Your part joins a delivery robot's two uprights at the top and carries its head. Datum: its underside, midway; (x right; y rear), z up, mm.

Side plates: 398 apart, 5.5 holes at y −50, 20, 95, z −13. Head floor: M5 from below (±182; −130, 135). From above: camera bracket, M5 (±40; −212); lock, M5 (−178, −122; 187.5), with a 7 mm bolt midway; computer board, M3 (±45.5; −41.5, 21.5), 9.5 up. Door pin: M5 (190; 189). Door switch: M12 (−80; 183).

Four M12 distance sensors look down and outward, 35° from plumb. Their seats: (±138; −225), turned 14° outward from straight ahead, and (±47; 198), turned 23° from straight back, all at z 9.

The head weighs about 5 kg; hands push it with 143 N. Dry. 1,000 a year.

One sheet can hold everything in its place: 2.5 mm S235, laser-cut, bent and zinc-plated.

Two flanges, 178 mm long, turn down inside the side plates and carry three clinched M5 nuts each. Over the flanges it measures 396 mm, so it drops in freely; a shim fills the 2 mm on the left.

The sensors' angle matters most, because it sets where they meet the floor. Each sits on a tab, 24 mm wide, that is bent up 35° from the same sheet. The laser sets its heading and the brake its tilt, and four separate brackets are saved.

Two large openings at the sides and two in the middle take out about 87,000 mm², or 1.7 kg, high up where weight hurts stability. The strips before and behind them tie the two sides together. The screws of head floor, camera bracket and lock get clinched nuts and the board clinched standoffs, as the sheet is too thin for threads.

CAD program (build123d, mm):

```python
"""Head plate. Ties the uprights together and carries all that is in the head. Drawn in its place on the robot: z counts from the floor, so the underside, the brief's z 0, is at 855."""

import math
from build123d import *

WALL = 3  # all ABS shells
SHEET = 2.5  # bent steel; its threads are self-clinching nuts and standoffs
M5_CLEAR = 5.5
NUT_HOLE = 6.4
STANDOFF_HOLE = 4.2
SENSOR_D = 12
BOARD_EDGE = 4.5  # from a board's edge to its holes
INNER_X = 199
SHIM = 2
JOURNAL_D = 10
HINGE = (190, 189)
KEEPER_X = -150
TARGET = (-80, HINGE[1])
DOOR_SWITCH = (TARGET[0], TARGET[1] - SENSOR_D / 2)  # over the target's leading edge, so that a door that only leans on the bolt reads open
BOLT_D = 7
LATCH_EARS = 28
LATCH = (KEEPER_X, HINGE[1] - (JOURNAL_D - BOLT_D) / 2)  # the gasket draws the keeper against the bolt
HEAD_Z = 852
SEAM_Z = 880
HEAD_PLATE_Z = HEAD_Z + WALL
HEAD_PLATE_TOP = HEAD_PLATE_Z + SHEET
HEAD_SCREWS = [(y, 842) for y in (-50, 20, 95)]
FLOOR_SCREWS = [(x, y) for x in (-182, 182) for y in (-130, 135)]
BRACKET_Y = -230
BRACKET_SCREWS = [(x, BRACKET_Y + 18) for x in (-40, 40)]
HEAD_BOARD_AT, HEAD_BOARD = (0, -10), (100, 72)
DROP_TILT, DROP_FRONT, DROP_REAR = 35, (135, -212, 14), (42, 185, 157)  # from plumb; x and y of a right tab's bend, and its heading from straight ahead
TAB_W = 24
TAB_ROOT = 5
TAB_ARM = 16
UP = (0, 0, 1)
SIDES = (-1, 1)


def lean(height, degrees=1.0):
    return height * math.tan(math.radians(degrees))


def outline(corners, inset=0.0, plane=Plane.XY):
    """A polygon with round corners (u, v, radius), counter-clockwise, moved in by inset (one value, or one for each side)."""
    count = len(corners)
    insets = inset if isinstance(inset, tuple) else (inset,) * count
    points = [Vector(u, v) for u, v, _ in corners]
    ways = [(points[(k + 1) % count] - points[k]).normalized() for k in range(count)]
    ends = []
    for k, (point, corner) in enumerate(zip(points, corners)):
        before, after = ways[k - 1], ways[k]
        sine = before.cross(after).Z
        point += (before * -insets[k] + after * insets[k - 1]) / sine
        radius = corner[2] and max(corner[2] - math.copysign(1, sine) * min(insets[k - 1], insets[k]), 0.6)
        half = math.acos(before.dot(after)) / 2
        crest = point + (after - before).normalized() * radius * (1 / math.cos(half) - 1)
        ends.append((point - before * radius * math.tan(half), crest, point + after * radius * math.tan(half), radius))
    edges = []
    for k, (start, crest, end, radius) in enumerate(ends):
        edges += [Edge.make_three_point_arc(start, crest, end)] if radius else []
        edges.append(Edge.make_line(end, ends[(k + 1) % count][0]))
    return Face(Wire(edges)).moved(Location(plane))


def oblong(u0, u1, v0, v1, radius=0):
    return [(u0, v0, radius), (u1, v0, radius), (u1, v1, radius), (u0, v1, radius)]


def mirrored(half):
    """The corners of a symmetric outline from those of its right half."""
    return half + [(-u, v, radius) for u, v, radius in reversed(half)]


def prism(corners, start, end, plane=Plane.XY, inset=0.0):
    return Solid.extrude(outline(corners, inset, plane.offset(start)), plane.z_dir * (end - start))


def rod(start, way, diameter, length, draft=0.0):
    """A round body from start along way; with draft it widens as it goes."""
    plane = Plane(start, z_dir=way)
    if draft:
        return Solid.make_cone(diameter / 2, diameter / 2 + lean(length, draft), length, plane)
    return Solid.make_cylinder(diameter / 2, length, plane)


def folded(path, start, end, plane, thick=SHEET):
    """Sheet along a mid-line, bent with an inside radius of one thickness, from start to end across the plane."""
    points = [Vector(*p) for p in path]
    ways = [(b - a).normalized() for a, b in zip(points, points[1:])]
    left, right = [], []
    for k, point in enumerate(points):
        before, after = ways[max(k - 1, 0)], ways[min(k, len(ways) - 1)]
        turn = math.copysign(1, before.cross(after).Z) if 0 < k < len(ways) else 0
        out = Vector(0, 0, 1).cross(before + after) * thick / 2 / (1 + before.dot(after))
        left.append((*tuple(point + out)[:2], abs(turn) * thick * (1.5 - turn / 2)))
        right.append((*tuple(point - out)[:2], abs(turn) * thick * (1.5 + turn / 2)))
    return prism(right + left[::-1], start, end, plane)


def holes(points, diameter, plane=Plane.XY, span=(-1000, 1000)):
    """Drills the piece under construction at points of a plane, over span along its normal."""
    add([rod(plane.from_local_coords((u, v, span[0])), plane.z_dir, diameter, span[1] - span[0]) for u, v in points], mode=Mode.SUBTRACT)


def shifted(points, *origins):
    return [(x + u, y + v) for x, y in origins for u, v in points]


def board_holes(size):
    return [(a * (size[0] / 2 - BOARD_EDGE), b * (size[1] / 2 - BOARD_EDGE)) for a in SIDES for b in SIDES]


HEAD_STANDOFFS = shifted(board_holes(HEAD_BOARD), HEAD_BOARD_AT)
LATCH_SCREWS = [(LATCH[0] + s * LATCH_EARS, LATCH[1]) for s in SIDES]
HALF = SHEET / 2


def both(shape):
    return [shape, shape.mirror(Plane.YZ)]


HEAD_FLANGE_Y = (-68, 110)


def tab_plane(side, x, y, heading):
    """Upright through a drop sensor's tab, about the middle of its bend: u runs outward, v up."""
    out = Vector(side * math.sin(math.radians(heading)), -math.cos(math.radians(heading)), 0)
    return Plane((side * x, y, HEAD_PLATE_Z + HALF), x_dir=out, z_dir=out.cross(Vector(UP)))


def tab_seat(tab):
    """The underside of a tab, about its hole: u runs up the tab, and the normal is the sensor's beam."""
    along = tab.x_dir * math.cos(math.radians(DROP_TILT)) + tab.y_dir * math.sin(math.radians(DROP_TILT))
    beam = along.cross(tab.z_dir)
    return Plane(tab.origin + along * TAB_ARM + beam * HALF, x_dir=along, z_dir=beam)


def tab_edge(bend, x):
    """y of the head plate's edge at x, where it runs along the root of a right tab."""
    u, v, heading = bend
    return v + ((x - u) * math.sin(math.radians(heading)) + TAB_ROOT) / math.cos(math.radians(heading))


TABS = [tab_plane(s, *bend) for bend in (DROP_FRONT, DROP_REAR) for s in SIDES]
DROP_SEATS = [tab_seat(tab) for tab in TABS]

top, side, low = HEAD_PLATE_Z + HALF, INNER_X - HALF, HEAD_SCREWS[0][1] - 10
edge, tilt = INNER_X - 9, math.radians(DROP_TILT)
nose = [(x, tab_edge(DROP_FRONT, x), 15) for x in (52, edge)]
notch = [(x, tab_edge(DROP_REAR, x), 3) for x in (68, 22)]
with BuildPart() as plate:
    add(prism(mirrored([*nose, (edge, 166, 5), (HINGE[0] + 10, 175, 5), (HINGE[0] + 10, 203, 12), (68, 203, 4), *notch, (22, 160, 8)]), HEAD_PLATE_Z, HEAD_PLATE_TOP))
    add(folded([(SHIM - side, low), (SHIM - side, top), (side, top), (side, low)], -HEAD_FLANGE_Y[1], -HEAD_FLANGE_Y[0], Plane.XZ))
    for tab, seat in zip(TABS, DROP_SEATS):
        add(folded([(-TAB_ROOT - 2, 0), (0, 0), (TAB_ARM * math.cos(tilt), TAB_ARM * math.sin(tilt))], -TAB_W / 2, TAB_W / 2, tab))
        add(prism([(0, -TAB_W / 2, 0), (11, -TAB_W / 2, 10), (11, TAB_W / 2, 10), (0, TAB_W / 2, 0)], -SHEET, 0, seat))
        holes([(0, 0)], SENSOR_D + 0.5, seat, (-SHEET - 1, 1))
    add(both(prism(oblong(62, 170, -180, 150, 15), HEAD_Z, SEAM_Z)), mode=Mode.SUBTRACT)
    add([prism(oblong(-38, 38, y0, y1, 12), HEAD_Z, SEAM_Z) for y0, y1 in ((-180, -62), (42, 135))], mode=Mode.SUBTRACT)
    holes(HEAD_SCREWS, NUT_HOLE, Plane.YZ)
    holes(FLOOR_SCREWS + BRACKET_SCREWS + LATCH_SCREWS, NUT_HOLE)
    holes(HEAD_STANDOFFS, STANDOFF_HOLE)
    holes([HINGE], M5_CLEAR)
    holes([LATCH], BOLT_D + 2)
    holes([DOOR_SWITCH], SENSOR_D + 0.5)

result = plate.part
```
